Everything in a 4.9 kg bench centrifuge stands on this part. Datum: rotor axis, with z = 0 at the seat of the motor's mounts; front is −y.

1. Three mounts, M4 screws from below, on 28 mm radius at 60, 180 and 300°.
2. Three stop posts, M5 screws from above, on 48 mm radius at 0, 120 and 240°.
3. Four feet with M5 studs at x ±55, y −97 and 79.
4. Housing: four 4.2 mm screws from below at x ±70, y ±50. Its skirt ends at z = 12, about 234 × 296 mm inside.
5. Power supply: M3 screws from below at x ±30, y = 78. Board: four standoffs at x ±43, y −62 and −98.
6. Lid lock: seat at z = 15, M4 threads at x = 20, y −132 and −146. Its solenoid's plunger has a tail that ends in a 6 mm button, sunk in this part at x −4.5, y −129. To open the lid without power, a thin hook from below must catch the button and pull it down 3 mm.
7. A protective earth screw, M4.
8. Motor heat must get out below, and drips at the front must drain.
9. Six 8 mm sound holes at x −40, −28 and −16, y −134 and −146.

We build 3,000 machines a year.

Two seat heights, 15 mm apart, make this a pan with a rim. The floor carries motor, supply and board, and the rim closes the housing's skirt with 0.6 mm to spare.

The material is 3 mm cold-rolled drawing steel. It is stiff, conducts to the earth screw and holds threads: an M5 gets nearly four turns. A laser-cut blank is pressed, trimmed and pierced, then drilled, tapped and zinc plated.

Pressing asks for easy corners. Measured to where floor and walls would meet without the bends, the floor is 160 × 218 mm with 42 mm corner radii, the walls lean 25° from upright, and the bends have inside radii of 6 mm, twice the sheet's thickness.

Twelve slots of 30 × 5 mm stand in two groups on each side of the motor and give about 1,700 mm² for air. A 6 mm hole at the front of the floor drains drips.

CAD program (FreeCAD, mm):

```python
"""Base. Here z = 0 is the bench under the feet, 15 mm below the seat of the motor's mounts."""

import math
import FreeCAD as App
import Part
from FreeCAD import Vector

SIDES = (-1, 1)
WALL = 2.8
SKIRT_Z, BACK_Y = 27, 132
STATIONS = [  # half the egg from the nose back: skirt x, y
    (0, -170), (40, -163), (70, -142), (93, -108), (112, -60),
    (120, -5), (110, 52), (84, 98), (46, 127), (0, 138)]
POSTS = [(x * 70, y * 50) for x in SIDES for y in SIDES]
STANDOFF_D = 4.2
BASE_T, BASE_Z, PAN_SIZE, PAN_Y, PAN_R, PAN_SLOPE = 3, 12, (160, 218), -3, 42, 25
FEET = [(x * 55, y) for x in SIDES for y in (-97, 79)]
MOUNT_R = 28
STOP_R = 48
MOUNTS, STOPS = ([(r * math.cos(math.radians(a)), r * math.sin(math.radians(a))) for a in range(first, 360, 120)]
                 for r, first in ((MOUNT_R, 60), (STOP_R, 0)))
SUPPLY_Y = 78
SUPPLY_SCREWS = [(x * 30, SUPPLY_Y) for x in SIDES]
DRIVE_Y = -80
DRIVE_SCREWS = [(x * 43, y * 18) for x in SIDES for y in SIDES]
EARTH_AT, DRAIN_AT = (-62, 0), (0, -102)
VENTS, VENT_SIZE = [(x * at, y * 28) for x in SIDES for y in SIDES for at in (42, 52, 62)], (30, 5)
SOUND_HOLES = [(x, y) for x in (-40, -28, -16) for y in (-134, -146)]
LOCK_X = -4.5
SOLENOID_Y = -129
RELEASE_D, RELEASE_SLOT = 8, (3.5, 14)  # the keyhole round the plunger's tail; slot: width, reach toward the nose
BRACKET_SCREWS = [(20, -132), (20, -146)]
BASE_THREADS = [(5, FEET + STOPS), (4, [*BRACKET_SCREWS, EARTH_AT])]
BASE_SEATS = [(x, DRIVE_Y + y) for x, y in DRIVE_SCREWS]
BASE_HOLES = [(4.5, POSTS + MOUNTS), (3.4, SUPPLY_SCREWS), (6, [DRAIN_AT]), (8, SOUND_HOLES)]


def skirt_line(inset=0.0):
    """A closed curve through the skirt at each station and its mirror image, drawn in by inset."""
    half = [Vector(x, y, 0) for x, y in STATIONS]
    plan = half[:0:-1] + [Vector(-p.x, p.y, 0) for p in half[:-1]]
    following = plan[1:] + plan[:1]
    run = [0.0]
    for a, b in zip(plan, following):
        run.append(run[-1] + (b - a).Length)
    points = []
    for a, p, b in zip(plan[-1:] + plan[:-1], plan, following):
        inward = Vector(b.y - a.y, a.x - b.x, 0).normalize()
        points.append(p + inward * inset)
    curve = Part.BSplineCurve()
    curve.interpolate(Points=points, PeriodicFlag=True, Parameters=run)
    return Part.Wire([curve.toShape()])


def pan_line(inset, z):
    """The pan's rounded rectangle at height z, drawn in by inset."""
    r = PAN_R - inset
    x, y = PAN_SIZE[0] / 2 - PAN_R, PAN_SIZE[1] / 2 - PAN_R
    arcs = [Part.makeCircle(r, Vector(cx, PAN_Y + cy, z), Vector(0, 0, 1), start, start + 90)
            for cx, cy, start in ((x, y, 0), (-x, y, 90), (-x, -y, 180), (x, -y, 270))]
    edges = []
    for a, b in zip(arcs, arcs[1:] + arcs[:1]):
        edges += [a, Part.makeLine(a.Vertexes[-1].Point, b.Vertexes[0].Point)]
    return Part.Wire(edges)


def pan(lift=0.0):
    """All that lies above the base's underside, or with a lift above its upper side."""
    inset = lift * math.tan(math.radians(45 - PAN_SLOPE / 2))
    spread = (SKIRT_Z - BASE_Z) * math.tan(math.radians(PAN_SLOPE))
    bottom, top = BASE_Z + lift, SKIRT_Z + lift
    form = Part.makeLoft([pan_line(inset, bottom), pan_line(inset - spread, top)], True, True)
    form = form.fuse(Part.makeBox(320, 420, 30, Vector(-160, -210, top)))
    # the box's own edges at this height are 320 and 420 long
    rim = [e for e in form.Edges if abs(e.CenterOfMass.z - top) < 0.01 and e.Length < 300]
    form = form.makeFillet(2 * BASE_T + lift, rim)
    return form.makeFillet(3 * BASE_T - lift, [e for e in form.Edges if abs(e.CenterOfMass.z - bottom) < 0.01])


def base_outline():
    outline = Part.Face(skirt_line(WALL + 0.6)).extrude(Vector(0, 0, 40))
    back = BACK_Y - WALL - 0.6
    return outline.common(Part.makeBox(320, 420, 40, Vector(-160, back - 420, 0)))


def slot(x, low, high, width, d):
    """A cutter along y between two centres, with a round of diameter d at the high end."""
    w = width / 2
    neck = high - math.sqrt(d ** 2 - width ** 2) / 2
    a, b = Vector(x - w, neck, 0), Vector(x + w, neck, 0)
    c, e = Vector(x + w, low, 0), Vector(x - w, low, 0)
    wire = Part.Wire([
        Part.Arc(a, Vector(x, high + d / 2, 0), b).toShape(),
        Part.LineSegment(b, c).toShape(),
        Part.Arc(c, Vector(x, low - w, 0), e).toShape(),
        Part.LineSegment(e, a).toShape()])
    return Part.Face(wire).extrude(Vector(0, 0, 40))


under, over, outline = pan(), pan(BASE_T), base_outline()
base = under.cut(over).common(outline)

cutters = [Part.makeCylinder(d / 2, 40, Vector(x, y, 0))
           for d, places in [*BASE_HOLES, *BASE_THREADS, (STANDOFF_D, BASE_SEATS)]
           for x, y in places]
reach = (VENT_SIZE[0] - VENT_SIZE[1]) / 2
cutters += [slot(x, y - reach, y + reach, VENT_SIZE[1], VENT_SIZE[1]) for x, y in VENTS]
cutters.append(slot(LOCK_X, SOLENOID_Y - RELEASE_SLOT[1], SOLENOID_Y, RELEASE_SLOT[0], RELEASE_D))
base = base.cut(cutters)

result = base
Part.show(result)
```
